An operator guides a robot by hand to marks on a fixture and stores the positions. The pointer is what touches the marks.

- It screws into a holder on the robot's tool axis: M8 thread, 12 mm long and open at the far end, in a flat face of 50 mm diameter.
- The tip must reach marks 60 mm deep in openings 20 mm wide while the holder stays outside.
- It must be easy to see which point the tip touches, yet it must not prick a hand.
- A sideways push of 50 N at the tip must not bend it for good.
- Workshop air, coolant and bare hands; no paint that could wear off the tip. 300 a year.

The shank is left as bought: 13 mm bright bar of stainless 303, which needs no coating and turns easily. It passes a 20 mm opening with 3.5 mm all round.

The pointer stands 76 mm out of the holder, enough for 60 mm deep marks with 16 mm to spare. The last 18 mm taper to a flat of 1 mm, small enough to aim with and blunt enough for a hand.

The M8 thread is 11 mm long, so it ends inside the holder's 12 mm and the shoulder seats on the face. A relief 3 mm long and 6 mm across lets the threading tool run out before the shoulder. It is also the weakest section: 50 × 79 = 3,950 N mm at its lower end gives 32 × 3,950 / (π × 6³) = 186 MPa, below a yield of some 240 MPa, even if the shoulder took no share.

The part in FreeCAD (millimetres):

```python
"""Pointer."""

import FreeCAD as App
import Part
from FreeCAD import Vector

POINTER_D, POINTER_SHANK, POINTER_LENGTH, POINTER_THREAD, POINTER_RELIEF = 13, 58, 76, (8, 11), 3

(m, long), r = POINTER_THREAD, POINTER_D / 2

shank = Part.makeCylinder(r, POINTER_SHANK)
tip = Part.makeCone(r, 0.5, POINTER_LENGTH - POINTER_SHANK, Vector(0, 0, POINTER_SHANK))
relief = Part.makeCylinder(m / 2 - 1, POINTER_RELIEF, Vector(0, 0, -POINTER_RELIEF))
thread = Part.makeCylinder(m / 2, long - 1 - POINTER_RELIEF, Vector(0, 0, 1 - long))
thread_end = Part.makeCone(m / 2 - 1, m / 2, 1, Vector(0, 0, -long))

result = shank.multiFuse([tip, relief, thread, thread_end]).removeSplitter()
Part.show(result)
```
